Hinge pin for a prosthetic ankle, 3,000 a year. It turns with a steel fork and runs dry in two plain bushes of 10.02 mm bore, each held by its housing over 11 mm, centred 11.5 mm from the middle.

The fork's lugs are 36.3 mm apart inside and 47 outside. One is bored 10 mm. The other is bored 8, with a 90 degree countersink of 11.2 mm on its outer face and a flat round the bore on its inner face.

At push-off the bushes load the pin with 2.8 kN in all, once a second. A clinic technician must be able to slide it out by hand to renew the bushes, yet it must not shift or turn in the fork in use. Neither end may stand out past the lugs. Water and grit reach it, and every gram on the foot counts.

Each bush puts 1.4 kN on the pin, 9.3 mm from the middle of its lug: 13 N m. A 10 mm pin with a 6 mm bore has a section modulus of 85 mm³ and sees 155 MPa, so it can be hollow for most of its length.

The body is 9.97 mm across, to slide in by hand. At the far lug it steps to 7.97, and an M5 countersunk screw in the tapped end draws that shoulder against the lug. The small end stops 2.9 mm inside the lug's outer face, so the screw's head always clamps the lug and never the pin. One screw frees it. That screw is set with thread lock, and a plain round pin has nothing to hold it by: the two can turn together, and the pin then stays in. So the open end of its 6 mm bore has a hexagon socket, 6.05 mm across flats and 5 mm deep, and a 6 mm key holds the pin while the screw is turned. That leaves 1.5 mm of wall at the corners, and the socket ends inside the lug, clear of the bush.

Stainless 420 can be hardened for wear and resists water. The pin is turned and drilled from both ends, its socket is broached, and it is hardened, then ground where it runs. Small chamfers lead it through the bushes.

The part in build123d (millimetres):

```python
"""Axle. Slides in by hand, and out again for new bushes. One screw draws its shoulder against the far lug."""

import math
from build123d import *

EDGE_BREAK = 0.3
AXLE_D, AXLE_END_D, AXLE_PLAY, AXLE_SHORT = 10, 8, 0.03, 2.9  # bores of the two lugs; its small end stops short of the screw's head
AXLE_TAP_DRILL, AXLE_SINK_D, AXLE_CORE_D, AXLE_CORE_L, DRILL_POINT = 4.2, 6.4, 6, 31, 118  # it is hollow, for lightness
AXLE_KEY, AXLE_KEY_L = 6.05, 5  # socket in its open end: a 6 mm key holds it while the screw is turned
AXLE_SCREW_D = 5
AXLE_SCREW_L = 10
YOKE_L = 34
BUSH_FLANGE_T = 1
END_PLAY = 0.15  # at each lug
FORK_W = YOKE_L + 2 * (BUSH_FLANGE_T + END_PLAY)
ANKLE_W = 47
ON_Z, UNDER_Z = (Align.CENTER, Align.CENTER, Align.MIN), (Align.CENTER, Align.CENTER, Align.MAX)


def tan(degrees):
    return math.tan(math.radians(degrees))


shoulder, end = FORK_W / 2, ANKLE_W / 2 - AXLE_SHORT
with BuildPart() as axle:
    with Locations((0, 0, shoulder)):
        Cylinder((AXLE_D - AXLE_PLAY) / 2, shoulder + ANKLE_W / 2, align=UNDER_Z)
        Cylinder((AXLE_END_D - AXLE_PLAY) / 2, end - shoulder, align=ON_Z)
    rims = axle.edges().filter_by(GeomType.CIRCLE).group_by(Axis.Z)
    chamfer([*rims[0], rims[1].sort_by(SortBy.RADIUS)[-1], *rims[2]], EDGE_BREAK)
    with Locations((0, 0, end)):
        CounterSinkHole(AXLE_SCREW_D / 2, AXLE_SINK_D / 2, depth=AXLE_SCREW_L, counter_sink_angle=90)
        Hole(AXLE_TAP_DRILL / 2)
    with Locations((0, 0, AXLE_CORE_L - ANKLE_W / 2)):
        Cylinder(AXLE_CORE_D / 2, AXLE_CORE_L, align=UNDER_Z, mode=Mode.SUBTRACT)
        Cone(AXLE_CORE_D / 2, 0, AXLE_CORE_D / 2 / tan(DRILL_POINT / 2), align=ON_Z, mode=Mode.SUBTRACT)
    with BuildSketch(Plane.XY.offset(-ANKLE_W / 2)):
        RegularPolygon(AXLE_KEY / 2, 6, major_radius=False)
    extrude(amount=AXLE_KEY_L, mode=Mode.SUBTRACT)

result = axle.part
```
